The moving end of a cable chain hangs from this part on a gantry's carriage, and the cables are plugged in beside it. From the middle of a line of four M4 threads in the carriage's top plate (x ±15 and ±45, y 0, z 0 on its surface), the plate reaches 24 mm back and 70 mm to either side. The chain's end, 56 mm wide, bolts up against a face at z 46, through x 32, y 31 and 65. Two plugs face sideways at x -88, z 13, long side upright: a motor plug at y 70 (window 24.6 x 16.8 mm) and a signal plug at y 40 (28.8 x 11.4 mm), each with screws 33.3 mm apart. The signal plug's halves must sit 6.8 mm apart, with 4.8 mm posts between. The chain and cables weigh 0.7 kg and are jerked at 1.6 g. 30 a year.

The signal plug fixes the sheet: 6.8 less 4.8 leaves 2 mm. I make the whole bracket from one such sheet, laser-cut and bent, so there is no separate plug plate to fit and earth.

A foot takes the four screws, an upright rises behind them, and a roof runs back over the chain, 126 mm wide. The jerk is 0.7 × 15.7 = 11 N. It acts at the roof, 46 mm above the foot, and bends the upright there with 11 × 46 / (126 × 2² / 6) = 6 MPa, so 2 mm is plenty. S355 steel keeps it stiff when plugs are pulled.

At the left the roof runs on and turns down as a flange for the plugs. It lies outside the top plate, so it can hang 11 mm below the plate's surface and leave metal under the lower plug screws. It starts 7 mm behind the upright, so that its bend stays clear of the other one. The signal plug's screw holes run into its window, since a laser leaves no web that thin, and the motor plug's are cut the same way.

CAD program (CadQuery, mm):

```python
"""Chain bracket. The brief's datum, midway along the four threads on the top plate's surface, is at (0, -22, 214) here."""

import cadquery as cq
from cadquery.selectors import NearestToPointSelector as Nearest


def row(count, pitch, middle=0):
    return [middle + (k - (count - 1) / 2) * pitch for k in range(count)]


CLEARANCE = {3: 3.4, 4: 4.5, 5: 5.5, 6: 6.6}
PLATE_TOP = 206
TOP_T = 8
HOOD_T, HOOD_W, HOOD_TOE, HOOD_Y, HOOD_BACK, HOOD_Z = 2, 126, -30, -8, 70, 261  # the chain bracket; places are mid-sheet
HOOD_LEFT, HOOD_LOW, HOOD_TAB = -88, 203, 0
HOOD_BOLTS = [(x, -22) for x in row(4, 30)]
HOOD_PLUG_Y, HOOD_PLUG_Z = (48, 18), 227  # power, feedback
END_HOLE = 34
END_PITCH = {"Y": 76, "X": 34}
X_CHAIN_Y = 26
X_CHAIN_MOVING = 66
DSUB_PITCH = 33.3
DSUB_CUTOUT = (28.8, 11.4)
POWER_CUTOUT = (24.6, 16.8)


def drilled(points, z, d, deep):
    """Cutters for holes that go down from height z."""
    return cq.Workplane("XY", origin=(0, 0, z)).pushPoints(points).circle(d / 2).extrude(-deep)


def end_holes(axis):
    return row(2, END_PITCH[axis])


def plug_cutout(origin, size, deep):
    plane = cq.Workplane("YZ", origin=origin)
    window = plane.rect(size[1], size[0]).extrude(deep, both=True).edges("|X").fillet(1)
    # the screw holes run into the window, as a laser leaves no web so thin
    screws = plane.slot2D(DSUB_PITCH + 3.2, 3.2, 90).extrude(deep, both=True)
    return window.union(screws)


HOOD_END_BOLTS = [(X_CHAIN_MOVING - END_HOLE, X_CHAIN_Y + y) for y in end_holes("X")]

foot = PLATE_TOP + TOP_T + HOOD_T / 2
half = HOOD_T / 2

# foot, web and top, with inside bend radius HOOD_T
hood = (
    cq.Workplane("YZ")
    .polyline([
        (HOOD_TOE, foot - half),
        (HOOD_Y + half, foot - half),
        (HOOD_Y + half, HOOD_Z - half),
        (HOOD_BACK, HOOD_Z - half),
        (HOOD_BACK, HOOD_Z + half),
        (HOOD_Y - half, HOOD_Z + half),
        (HOOD_Y - half, foot + half),
        (HOOD_TOE, foot + half),
    ])
    .close()
    .extrude(HOOD_W / 2, both=True)
    .edges(Nearest((0, HOOD_Y - half, foot + half)) + Nearest((0, HOOD_Y + half, HOOD_Z - half)))
    .fillet(HOOD_T)
    .edges(Nearest((0, HOOD_Y + half, foot - half)) + Nearest((0, HOOD_Y - half, HOOD_Z + half)))
    .fillet(2 * HOOD_T)
)

# the plug tab, bent down at the left
tab_middle = (HOOD_TAB + HOOD_BACK) / 2
tab = (
    cq.Workplane("XZ", origin=(0, HOOD_TAB, 0))
    .polyline([
        (HOOD_LEFT - half, HOOD_LOW),
        (HOOD_LEFT - half, HOOD_Z + half),
        (0, HOOD_Z + half),
        (0, HOOD_Z - half),
        (HOOD_LEFT + half, HOOD_Z - half),
        (HOOD_LEFT + half, HOOD_LOW),
    ])
    .close()
    .extrude(HOOD_TAB - HOOD_BACK)
    .edges(Nearest((HOOD_LEFT + half, tab_middle, HOOD_Z - half)))
    .fillet(HOOD_T)
    .edges(Nearest((HOOD_LEFT - half, tab_middle, HOOD_Z + half)))
    .fillet(2 * HOOD_T)
)

bracket = hood.union(tab)
for y, size in zip(HOOD_PLUG_Y, (POWER_CUTOUT, DSUB_CUTOUT)):
    bracket = bracket.cut(plug_cutout((HOOD_LEFT, y, HOOD_PLUG_Z), size, HOOD_T))
bracket = bracket.cut(drilled(HOOD_BOLTS, foot + half, CLEARANCE[4], HOOD_T))
bracket = bracket.cut(drilled(HOOD_END_BOLTS, HOOD_Z + half, CLEARANCE[4], HOOD_T))

result = bracket
```
